By turning this screw, a rider takes up the wear of one pad in a cable disc brake. Distances run outboard from the low-friction disc that its inner end presses on. The disc lies in the pad foot's 6.1 mm socket, which ends at 2.2 mm. At 1.1 mm the socket has a groove for a snap ring of 0.5 mm wire, which must keep foot and screw together while they turn freely. The screw runs in a cam with an M6 x 1 thread from 5 to 15.5 mm and a 5 mm bore from there to 29 mm. It must advance 2 mm, and stop against the cam's shoulder at 3.3 mm, in a 7.4 mm recess, when backed out. A hand dial with a 3.45 mm square hole sits at 31.1 to 35.6 mm, held by a 2.3 mm E-clip. Braking presses with 3,000 N. Make 200,000 a year.

All the clamp force passes along this screw from the thread to the inner end. The thread's root, 4.77 mm across, is the smallest loaded section: 3,000 / 17.9 = 168 MPa. Hardened 23MnB4 takes that easily. The blank is extruded and headed, its thread and ring groove are rolled, and zinc flake protects it.

The inner end is a plain 6 mm face. Its groove is 5 mm across at the bottom, so the 0.5 mm ring can sink in completely while the foot is pushed on, and then spring out.

A 7 mm collar, 0.7 mm thick, meets the cam's shoulder after 0.2 mm of backing out. Full thread reaches to 12.8 mm. That engages 7.8 mm with a new pad and still 5.8 mm after 2 mm of travel.

Beyond the thread the shank drops to 4.7 mm to clear the bore. A 3.3 mm square carries the dial, and the E-clip's groove is turned in the tip behind it.

CAD program (CadQuery, mm):

```python
"""Adjusting screw. z runs inboard, and the face of the disc that the brief measures from lies at z = -5.5."""

import cadquery as cq

FOOT_FLOOR = -5
DISC_T = 0.5
RING_Z = -6.6
RING_GROOVE, RING_GROOVE_W = 5, 0.7
SCREW_D, SCREW_THREAD_END, SCREW_COLLAR, SCREW_COLLAR_Z = 6, -19, 7, (-7.9, -8.6)
KNOB_HUB = -36.6
KNOB_TOP = -41.1
TAIL_D, TAIL_SQUARE, TAIL_HEAD, TAIL_END = 4.7, 3.3, 3.2, -42.7
E_GROOVE = (2.3, 0.65)


def screw_head():
    """The adjusting screw from its collar to its tip."""
    return [(SCREW_D / 2, SCREW_COLLAR_Z[1]), (SCREW_COLLAR / 2, SCREW_COLLAR_Z[1]), (SCREW_COLLAR / 2, SCREW_COLLAR_Z[0]), (SCREW_D / 2, SCREW_COLLAR_Z[0]),
            (SCREW_D / 2, FOOT_FLOOR - DISC_T), (0, FOOT_FLOOR - DISC_T)]


def make_ring(bore, outside, height, z):
    return cq.Workplane("XY", origin=(0, 0, z)).circle(outside / 2).circle(bore / 2).extrude(height)


screw = (
    cq.Workplane("XZ")
    .polyline([(0, KNOB_HUB), (TAIL_D / 2, KNOB_HUB), (TAIL_D / 2, SCREW_THREAD_END), (SCREW_D / 2, SCREW_THREAD_END + 0.7), *screw_head()])
    .close()
    .revolve(360, (0, 0, 0), (0, 1, 0))
)
# collar rims, then the tip
screw = screw.edges(cq.selectors.RadiusNthSelector(-1)).fillet(0.2)
screw = screw.faces(">Z").edges().fillet(0.2)

tail = cq.Workplane("XY", origin=(0, 0, KNOB_HUB))
screw = (
    screw
    .union(tail.rect(TAIL_SQUARE, TAIL_SQUARE).extrude(KNOB_TOP - KNOB_HUB))
    .union(tail.circle(TAIL_HEAD / 2).extrude(TAIL_END - KNOB_HUB))
    .cut(make_ring(E_GROOVE[0], SCREW_D, E_GROOVE[1], KNOB_TOP - E_GROOVE[1]))
    .cut(make_ring(RING_GROOVE, SCREW_COLLAR, RING_GROOVE_W, RING_Z - RING_GROOVE_W / 2))
)

result = screw
```
